A cover closes the underside of a 23 x 12.4 mm micro servo, with 1.2 mm corners, and keeps its insides from dropping out (z up from the seam, x toward the motor). The 8 x 10 motor at x 6.34 ends at z -2.45 with a 3.2 mm boss to z -2.8; the 10 mm potentiometer at x -5.3 ends at z 5.05; a 12.3 x 10 mm board rests at z -1.7, held down at x -8.7 and -1.6, with a notch 1.5 mm wide at x -3.2 beyond y 3.75. Three 1.1 mm lead cores leave the far end at z -2.3 under a 3.4 mm tongue reaching z -1.85, and four 1 mm screws with heads 1.8 x 0.55 mm enter at x ±9.95, y ±4.65; 30,000 a year, in dust.

Three things must stay put here at different heights, so the cover is a 4 mm deep tray with a support for each. ABS is moulded with 1.05 mm walls and floor, parted at the seam.

The motor's boss drops into a 3.3 mm socket, whose rim stops 0.15 mm short of the can. That traps the motor without pushing on it when lengths vary. The potentiometer sits 5 mm above the seam, beyond the board, so a prong of 1.3 x 1.15 mm rises through the board's notch to 4.9 mm above the seam and also stops 0.15 mm short.

Four ledges carry the board under the places where it is held down. The lead's notch is 2.75 mm deep, which leaves 0.9 mm below the tongue for 1.1 mm cores and so grips them.

Corner notches 0.6 mm deep sink the 0.55 mm screw heads. The floor steps inward over them to keep its thickness, except beside the motor: there the steps are cut back to clear the can, which leaves 0.8 mm over part of the two notches.

The model, in CadQuery:

```python
"""Bottom cover. Built rim down: the seam lies on z = 0 and the servo's underside on top."""

import cadquery as cq

CASE_L, CASE_W, CORNER_R = 23.0, 12.4, 1.2
COVER_H = 4.0
MIDDLE_H = 9.1
WALL, BODY_WALL = 1.0, 1.05  # of the top case; of middle case and bottom cover
DRAFT = 0.6
EDGE_R = 0.3
LEAD_IN = 0.2
SPIGOT_PLAY = 0.05
SCREW_X, SCREW_Y = 9.95, 4.65
HEAD_NOTCH, HEAD_NOTCH_H = 2.7, 0.6
CASE_SCREW_HEAD_D = 1.8
CASE_SCREW_HOLE = 1.1
Z_MIDDLE = COVER_H
Z_TOP = Z_MIDDLE + MIDDLE_H
Z_SEAT = Z_TOP - BODY_WALL
SCREWS = [(sx * SCREW_X, sy * SCREW_Y) for sx in (-1, 1) for sy in (-1, 1)]
STAGES = [(0.2, 8, 48), (0.25, 10, 38), (0.25, 13, 35), (0.4, 7, 23)]  # module, pinion, wheel
CENTRE_PLAY = 0.02
TRAP_PLAY = 0.15
OUTPUT_X = -5.3
PIN_X = OUTPUT_X + STAGES[3][0] * sum(STAGES[3][1:]) / 2 + CENTRE_PLAY
MOTOR_X = PIN_X + STAGES[0][0] * sum(STAGES[0][1:]) / 2 + CENTRE_PLAY
MOTOR_D, MOTOR_FLATS, MOTOR_L = 10.0, 8.0, 10.5
MOTOR_TAIL_D = 3.2
POT_H = 3.0
CAN_PLAY = 0.2
PRONG_X, PRONG_Y, PRONG_W, PRONG_T = -3.2, 3.85, 1.3, 1.15  # on the bottom cover, under the potentiometer's rim
Z_BOARD = 2.3
RIB_XS, RIB_W, RIB_Y = (-8.7, -1.6), 1.1, 4.2  # ledges and ribs that hold the board
Z_LEAD = 1.7
LEAD_SLOT = 3.5
LEAD_PINCH = 0.9  # between the cover's notch and the tongue
UP = (True, True, False)


def room(height, inset, column):
    """The room inside the walls, less the four screw columns."""
    columns = (
        cq.Workplane()
        .rarray(2 * (SCREW_X + 2), 2 * (SCREW_Y + 2), 2, 2)
        .rect(4 + 2 * column, 4 + 2 * column)
        .extrude(height)
        .edges("|Z")
        .fillet(column)
    )
    return cq.Workplane().rect(CASE_L - 2 * inset, CASE_W - 2 * inset).extrude(height).cut(columns)


floor = COVER_H - BODY_WALL
outline = cq.Sketch().rect(CASE_L, CASE_W).vertices().fillet(CORNER_R)
cover = cq.Workplane().placeSketch(outline).extrude(COVER_H, taper=DRAFT).faces(">Z").edges().fillet(EDGE_R)
head_notches = (
    cq.Workplane(origin=(0, 0, COVER_H))
    .rarray(CASE_L, CASE_W, 2, 2)
    .rect(2 * HEAD_NOTCH, 2 * HEAD_NOTCH)
    .extrude(-HEAD_NOTCH_H)
    .edges("|Z")
    .fillet(CASE_SCREW_HEAD_D / 2)
)
cover = cover.cut(head_notches)

# Room, with steps over the notches for the screw heads
low_room = (
    cq.Workplane()
    .rect(CASE_L - 2 * BODY_WALL, CASE_W - 2 * BODY_WALL)
    .extrude(floor - HEAD_NOTCH_H)
    .edges("|Z")
    .fillet(EDGE_R)
)
cover = cover.cut(low_room).cut(room(floor, BODY_WALL, SCREW_X - CASE_L / 2 + HEAD_NOTCH + BODY_WALL))

# Bed for the motor, with a socket for its rear bearing
bed = COVER_H - Z_SEAT + MOTOR_L + TRAP_PLAY
motor = (
    cq.Workplane(origin=(MOTOR_X, 0, 0))
    .circle((MOTOR_D + CAN_PLAY) / 2)
    .extrude(bed)
    .intersect(cq.Workplane(origin=(MOTOR_X, 0, 0)).box(MOTOR_FLATS + CAN_PLAY, 2 * MOTOR_D, bed, centered=UP))
)
socket = cq.Workplane(origin=(MOTOR_X, 0, bed)).circle(MOTOR_TAIL_D / 2 + BODY_WALL).extrude(floor - bed)
bearing = cq.Workplane(origin=(MOTOR_X, 0, 0)).circle(MOTOR_TAIL_D / 2 + SPIGOT_PLAY).extrude(floor)
cover = cover.cut(motor).union(socket).cut(bearing)

# Prong that keeps the potentiometer in its seat
prong_root = cq.Workplane(origin=(PRONG_X, WALL / 2 - CASE_W / 2, 0)).box(
    PRONG_W, CASE_W / 2 - WALL / 2 - PRONG_Y, floor, centered=(True, False, False)
)
prong = (
    cq.Workplane(cq.Plane(origin=(PRONG_X, -PRONG_Y - PRONG_T / 2, 0), xDir=(1, 0, 0), normal=(0, 0, -1)))
    .rect(PRONG_W, PRONG_T)
    .extrude(Z_SEAT - POT_H - TRAP_PLAY - COVER_H, taper=DRAFT)
    .faces("<Z")
    .edges()
    .chamfer(LEAD_IN)
)
cover = cover.union(prong_root).union(prong)

# Ledges under the board
ledges = (
    cq.Workplane(origin=(0, 0, COVER_H - Z_BOARD))
    .pushPoints([(x, side * (RIB_Y + WALL / 2)) for x in RIB_XS for side in (-1, 1)])
    .box(RIB_W, WALL, Z_BOARD - BODY_WALL, centered=UP)
)
cover = cover.union(ledges)

# Notch for the lead
lead_notch = cq.Workplane(origin=(-CASE_L / 2, 0, 0)).box(
    3 * WALL, LEAD_SLOT, COVER_H - Z_LEAD + LEAD_PINCH / 2, centered=UP
)
screw_holes = cq.Workplane().pushPoints(SCREWS).circle(CASE_SCREW_HOLE / 2).extrude(COVER_H)
cover = cover.cut(lead_notch).cut(screw_holes)

result = cover
```
